- Turns a rubber track's belt round at the rear, on a fixed 40 mm shaft; 200 a year.
- Datum: the belt's centre plane, measured along the axle.
- The belt's running faces reach 84 to each side, 115 from the axle. Between them pass steel horns 30 high, 84 across at the foot and 68 at the tip.
- Two bushes, 44 outside, with flanges of 53 that seat at ±56.
- Outside each flange, half a face seal, 76 across and 10 high, seats at the same ±56.
- End collars of 90 diameter stand still from ±66.5 to ±84; frame parts begin at ±85.
- Belt load: 41 kN at stall.
- Filled with oil for life; runs in mud and grit.

The belt leaves two running faces with horns between them, so the wheel is a spool: two treads of 230 diameter on a narrow waist. Sand casting makes that waist in one piece. Of 42CrMo4, its treads can be induction-hardened against grit.

The treads run from 46 to 76 each side, 4 mm clear of the horns' feet. The waist has a radius of 44, which leaves 41 under the horn tips and 22 mm of wall round the bushes. Fillets of 6 join it to the flanks.

Each end is turned as a stepped cup: bush bore of 44, seal seat of 76, then a recess of 92 round the collar. The 1 mm gap there keeps coarse dirt from the seal. The two bushes carry 41,300 / (2 x 40 x 30) = 17 MPa.

Oil goes in through an M10 x 1 hole in the waist, between the treads, where a sunk plug touches nothing.

The part in CadQuery (millimetres):

```python
"""Rear idler."""

import cadquery as cq

REAR_R = 115
INSIDE = 95  # from the belt's centre plane to each side plate
SADDLE_T = 10
WHEEL_BACK = INSIDE - SADDLE_T - 1
BUSH_OD = 44
COLLAR_D = 90
COLLAR_T = 8
SEAL_OD = 76
SEAL_H = 10
LABYRINTH = 1
SEAL_CUP, SEAL_LEAD = SEAL_H - LABYRINTH / 2, 1
TREAD_IN, TREAD_OUT, FLANK_IN, WAIST_R, WAIST_FILLET = 46, WHEEL_BACK - COLLAR_T, 38, 44, 6
OIL_PLUG_D = 10
OIL_THREAD_L = 12


def both_ends(points):
    """A contour that starts at the middle plane, continued to the other end."""
    return [(r, -z) for r, z in reversed(points)] + list(points)


def wheel_bore(back):
    """From the bush seat out through the seal's cup and the recess round the collar; back is where the collar's outer face lies."""
    face, floor, recess = back - COLLAR_T, back - COLLAR_T - 2 * SEAL_H, COLLAR_D / 2 + LABYRINTH
    mouth = floor + SEAL_CUP
    return [(BUSH_OD / 2, floor - 1), (BUSH_OD / 2 + 1, floor), (SEAL_OD / 2, floor), (SEAL_OD / 2, mouth - SEAL_LEAD), (SEAL_OD / 2 + SEAL_LEAD, mouth), (recess, mouth), (recess, face - 1), (recess + 1, face)]


def twin_outside(radius):
    return [(WAIST_R, FLANK_IN), (radius, TREAD_IN), (radius, TREAD_OUT - 3), (radius - 3, TREAD_OUT)]


wheel = (
    cq.Workplane("XZ")
    .polyline(both_ends(twin_outside(REAR_R)) + both_ends(wheel_bore(WHEEL_BACK))[::-1])
    .close()
    .revolve(360, (0, 0, 0), (0, 1, 0))
    .edges("%CIRCLE")
    .filter(lambda e: abs(e.Center().z) < FLANK_IN + 1)
    .fillet(WAIST_FILLET)
)

waist = cq.Workplane("YZ", origin=(WAIST_R, 0, 0))
wheel = wheel.cut(waist.circle(OIL_PLUG_D / 2).extrude(-OIL_THREAD_L))  # oil filler, M10 x 1
wheel = wheel.cut(waist.circle(OIL_PLUG_D / 2 - 0.5).extrude(-WAIST_R))

result = wheel
```
